The waist belt of a worn gait trainer is screwed to the machine behind the patient's back, and the screw heads face the patient. Design a cushion that covers them for a 45-minute session.

- The belt's back is flat for 236 mm and 64 mm high.
- Two M4 button-head screws stand 150 mm apart, 4 mm below the belt's middle line.
- Each has a washer Ø12 × 1 under a head Ø7.6 × 2.2.
- The cushion lies against clothing.
- No hard edge may be felt.
- 60 a year, so no tooling.

Washer and head together stand 3.2 mm above the belt. A 5 mm foam sheet stands 1.8 mm higher than the heads before it is compressed.

Two Ø14 holes give 1 mm round each washer. The foam then lies flat on the belt and is glued over its whole area, instead of being lifted by the heads. The holes sit 4 mm below the middle, as the screws do.

The holes go right through this sheet, so alone it would not cover the heads: they would lie bare 1.8 mm down, and could be felt once the foam is pressed in by 36%. A second sheet of the same foam, 3 mm thick, with the same outline and no holes, is therefore glued over the first. That puts 3 mm of foam over the heads, besides the 1.8 mm gap, and makes the pad 8 mm thick.

The pad is 200 × 56. That keeps it on the flat of the belt, 18 mm short of where each side begins to curve, and 4 mm inside the upper and lower edges. Corners of 12 mm radius are less likely to peel or to be felt.

Both sheets have the same flat outline, the first with two holes, and are cut by laser without a die.

The model, in build123d:

```python
"""Belt pad."""

import math
from functools import cache
from build123d import *

BELT_SCREW = 75
BELT_PAD = (100, 28, 5)
BELT_PAD_COVER = 3  # thickness of the uncut sheet over the screws' heads
ADD = Mode.ADD
CUT = Mode.SUBTRACT


def posts(points, d, z0, z1, mode=ADD, at=Plane.XY):
    add([at * Pos(*p, min(z0, z1)) * Solid.make_cylinder(d / 2, abs(z1 - z0)) for p in points], mode=mode)


def bores(points, d, z0, z1, at=Plane.XY):
    posts(points, d, z0, z1, CUT, at)


def prism(face, z0, z1, mode=ADD, at=Plane.XY):
    add([at * Pos(0, 0, z0) * Solid.extrude(f, (0, 0, z1 - z0)) for f in face.faces()], mode=mode)


def slab(x0, x1, y0, y1, z0, z1, r=0, mode=ADD, at=Plane.XY):
    prism(pane(x0, x1, y0, y1, r), z0, z1, mode, at)


def route(corners, closed=False):
    """Lines and tangent arcs past (x, y, radius) corners."""
    points, edges, arcs = [Vector(c[0], c[1]) for c in corners], [], []
    for k, (p, c) in enumerate(zip(points, corners)):
        r = c[2] if len(c) > 2 and (closed or 0 < k < len(points) - 1) else 0
        if not r:
            arcs.append((p, None, p))
            continue
        back, on = (points[k - 1] - p).normalized(), (points[(k + 1) % len(points)] - p).normalized()
        half = math.acos(back.dot(on)) / 2
        arcs.append((p + back * (r / math.tan(half)), p + (back + on).normalized() * (r / math.sin(half) - r), p + on * (r / math.tan(half))))
    for k, (start, middle, end) in enumerate(arcs):
        if middle is not None:
            edges.append(Edge.make_three_point_arc(start, middle, end))
        if (closed or k < len(arcs) - 1) and (end - arcs[(k + 1) % len(arcs)][0]).length > 1e-6:
            edges.append(Edge.make_line(end, arcs[(k + 1) % len(arcs)][0]))
    return edges


def upward(face):
    return face if face.normal_at().Z > 0 else -face


def outline(corners, r=0):
    """A flat face inside corners that are rounded by their own radius, or by r."""
    return upward(Face(Wire(route([c if len(c) > 2 else (*c, r) for c in corners], closed=True))))


def pane(x0, x1, y0, y1, r=0):
    return outline([(x0, y0), (x1, y0), (x1, y1), (x0, y1)], r)


BELT_RISE = 4
BELT_HOLES = [(-BELT_SCREW, -BELT_RISE), (BELT_SCREW, -BELT_RISE)]


@cache
def make_belt_pad():
    """Two sheets, glued together; Z = 0 lies on the belt, and only the sheet there has holes."""
    w, h, t = BELT_PAD
    with BuildPart() as p:
        slab(-w, w, -h, h, 0, t + BELT_PAD_COVER, 12)
        bores(BELT_HOLES, 14, 0, t)
    return p.part


result = make_belt_pad()
```
